A motor turns this screw through a gear wheel, at about 26 turns a second, to pull a nut that bends one digit of a prosthetic hand, and it must hold the digit when the current is off. Measured forward from the rear face of its 3 x 8 x 3.5 mm thrust bearing, a 3 mm wide gear wheel with a 3 mm bore sits from -4 to -1 mm, a plain bearing with a 3.03 mm bore from 3.55 to 6.55 mm, and an M3 lock nut from 6.6 to 9 mm; the driven nut has 7 mm of M3 x 0.5 thread, its rear end travels from 9.4 to 22.1 mm, and at the near end of that travel a link's eye in it comes back to 27.9 mm. The pull reaches 280 N in a grip and 1,550 N in an overload, in grease, and 1,500 screws are needed a year.

With a 0.5 mm pitch the lead angle is 3.4 degrees, less than the friction angle of greased steel on bronze, so the screw holds without current.

I turn it in one piece from 420 stainless bar tempered to about 800 MPa. The overload of 1,550 N puts 308 MPa on the thread's 5.03 mm2, and 166 MPa of shear on the root of the collar.

That collar, 7 mm across and 1 mm thick, presses on the thrust bearing and is also the gear wheel's shoulder. The wheel's seat is 3.03 mm for a press fit, and the journal 2.97 mm so that the bearings slide on.

The thread ends at 27.4 mm. That is 0.5 mm short of the link's eye when the nut is fully back, and still leaves about 5 mm in the nut when it is fully forward.

CAD program (CadQuery, mm):

```python
"""Lead screw, along Z with +Z forward. The thrust bearing's rear face, the zero of the brief's measures, lies at z = -47."""

import cadquery as cq

GEAR_W = 3
THRUST_W = 3.5
THRUST_X = -43.5
GEAR_X, WALL_X, SCREW_TIP = -51, -41.2, -19.6
THREAD_X = WALL_X - 0.1
SCREW_D = 3


def turned(*profile):
    """A solid of revolution about Z from (diameter, z) corners."""
    return (
        cq.Workplane("XZ")
        .polyline([(d / 2, z) for d, z in profile])
        .close()
        .revolve(360, (0, 0), (0, 1))
    )


SEAT_D, JOURNAL_D, COLLAR_D = SCREW_D + 0.03, SCREW_D - 0.03, 7  # wheel seat, journal and thrust collar of the lead screw

screw = turned(
    (0, GEAR_X), (SEAT_D - 0.6, GEAR_X), (SEAT_D, GEAR_X + 0.3), (SEAT_D, GEAR_X + GEAR_W),
    (COLLAR_D, GEAR_X + GEAR_W), (COLLAR_D, THRUST_X - THRUST_W),
    (JOURNAL_D, THRUST_X - THRUST_W), (JOURNAL_D, THREAD_X), (SCREW_D, THREAD_X),
    (SCREW_D, SCREW_TIP - 0.3), (SCREW_D - 0.6, SCREW_TIP), (0, SCREW_TIP),
)

result = screw
```
